- One of two columns that hold a microscope's focus unit over a moving stage. The same part should serve left and right.
- Datum: middle of the foot, y rearward, z = 0 on the base plate.
- Base plate: M6 screws from below at y ±25, 4 mm pins at y ±10.
- Cross beam: 80 mm high, its ends 14 mm thick, front face at y -7.5, underside at z 189. M6 screws come through it from the front at z 204 and 254.
- Load: reckon, on the safe side, with 2.5 kg on the pair, 100 mm ahead of the columns. Sag at that distance should stay within a few micrometres.
- Room: 17 mm between stage and side cover, on the tighter side.
- Inner face: two cable clamps at z 45 and 115, M2 at y ±21.25.
- 120 a year.

The load pulls forward, so the width belongs front to back. A flat bar of 12 x 80 mm fits the 17 mm gap and has I = 12 x 80³ / 12 = 512,000 mm⁴. Each column takes about 1,250 N mm. Up to the beam it turns by 1,250 x 189 / (69,000 x 512,000), about 0.000007 rad, which is under 1 µm at 100 mm. Aluminium is stiff enough.

The beam lies on a ledge at z 189 and is pulled against the back of a notch. The fitter can lay it down before he reaches for a screw, and the screws don't set its height. A round relief in the notch's corner lets the beam seat on both faces. Behind the notch 33.5 mm remain, enough for threads 18 mm deep.

It is milled from flat bar, with the holes in foot and notch made in a jig. The clamp holes are in every piece and stay empty on the left.

CAD program (FreeCAD, mm):

```python
"""Upright. The beam lies on its ledge and is screwed against the back of the notch.
x = 0 is the face with the cable clamps' holes, 6 mm from the middle of the foot; y and z start at the brief's datum."""

import math
import FreeCAD as App
import Part
from FreeCAD import Vector

BASE_Z = 46
BASE_T = 15
UPRIGHT_T = 12
UPRIGHT_W = 80
UPRIGHT_H = 269
BEAM_T, BEAM_H, BEAM_KEY, BRIDGE_SCREW, BRIDGE_DOWEL = 15, 80, 1, 25, 10
MOTOR_CABLE = 3
SIGNAL_CABLE = 2.4
LANE = 3.5
TRUNK = dict(y_home=SIGNAL_CABLE, backlight=SIGNAL_CABLE, lamp=SIGNAL_CABLE, y_motor=MOTOR_CABLE, panel=MOTOR_CABLE, stop=MOTOR_CABLE,
             tray=SIGNAL_CABLE, x_limit=SIGNAL_CABLE, x_motor=MOTOR_CABLE, x_home=SIGNAL_CABLE, y_limit=SIGNAL_CABLE)
TRUNK_CLAMP_ZS = (45, 115)
PITCH = {2: 0.4, 3: 0.5, 4: 0.7, 5: 0.8, 6: 1, 10: 1.5}
SLIP = 0.02
LEAD_IN = 0.3
DOWN = Vector(0, 0, -1)
LEFT = Vector(-1, 0, 0)
FRONT = Vector(0, -1, 0)


def tan(angle):
    return math.tan(math.radians(angle))


def both(size, middle=0):
    return middle - size, middle + size


def grid(xs, ys, zs):
    """All points with these x, y and z; each is one value or several."""
    xs, ys, zs = (v if isinstance(v, (tuple, list)) else [v] for v in (xs, ys, zs))
    return [Vector(x, y, z) for x in xs for y in ys for z in zs]


def turned(*profile):
    """A body of revolution about z, from its (radius, z) corners."""
    points = [Vector(r, 0, z) for r, z in profile]
    face = Part.Face(Part.makePolygon(points + points[:1]))
    return face.revolve(Vector(0, 0, 0), Vector(0, 0, 1), 360)


def bore(*steps, lead_in=0):
    """The room of a hole that runs down from z = 0; each step is a diameter and the depth where it ends."""
    profile, top = [(0, 0)], lead_in
    if lead_in:
        profile.append((steps[0][0] / 2 + lead_in, 0))
    for d, depth in steps:
        profile += [(d / 2, -top), (d / 2, -depth)]
        top = depth
    return turned(*profile, (0, -top - d / 2 / tan(59)))


def tapped(size, depth):
    return bore((size, depth), (size - PITCH[size], depth + 2 * PITCH[size]))


def reamed(d, depth):
    return bore((d, depth), (round(d) - 0.2, depth + 0.5), lead_in=LEAD_IN)


def holes(part, hole, points, out):
    """Cut a hole at each point of a face that looks toward out."""
    turn = App.Rotation(Vector(0, 0, 1), out)
    for p in points:
        part = part.cut(hole.transformed(App.Placement(p, turn).toMatrix()))
    return part


BASE_TOP = BASE_Z + BASE_T
BEAM_Z = BASE_TOP + UPRIGHT_H - BEAM_H / 2
LEDGE_Z, NOTCH_Y = UPRIGHT_H - BEAM_H, BEAM_T / 2 - BEAM_KEY  # the beam's seat in the upright


def clamp_holes(lanes):
    return grid(0, both(lanes * LANE / 2 + 2), TRUNK_CLAMP_ZS)


UPRIGHT_FOOT_SCREWS, UPRIGHT_FOOT_DOWELS = (grid(UPRIGHT_T / 2, both(y), 0) for y in (BRIDGE_SCREW, BRIDGE_DOWEL))
UPRIGHT_TOP_SCREWS = grid(UPRIGHT_T / 2, NOTCH_Y, both(BRIDGE_SCREW, BEAM_Z - BASE_TOP))

half, bevel, relief = UPRIGHT_W / 2, 20, 3.5
outline = [Vector(0, y, z) for y, z in (
    (-half, 0), (half, 0),
    (half, UPRIGHT_H - bevel), (half - bevel, UPRIGHT_H),
    (NOTCH_Y, UPRIGHT_H), (NOTCH_Y, LEDGE_Z),
    (-half + bevel, LEDGE_Z), (-half, LEDGE_Z - bevel))]
upright = Part.Face(Part.makePolygon(outline + outline[:1])).extrude(Vector(UPRIGHT_T, 0, 0))
upright = upright.cut(Part.makeCylinder(relief, UPRIGHT_T, Vector(0, NOTCH_Y - 2, LEDGE_Z + 2), Vector(1, 0, 0)))
upright = holes(upright, tapped(6, 14), UPRIGHT_FOOT_SCREWS, DOWN)
upright = holes(upright, reamed(4 + SLIP, 7), UPRIGHT_FOOT_DOWELS, DOWN)
upright = holes(upright, tapped(6, 18), UPRIGHT_TOP_SCREWS, FRONT)
upright = holes(upright, tapped(2, 5), clamp_holes(len(TRUNK)), LEFT)

result = upright.removeSplitter()
Part.show(result)
```
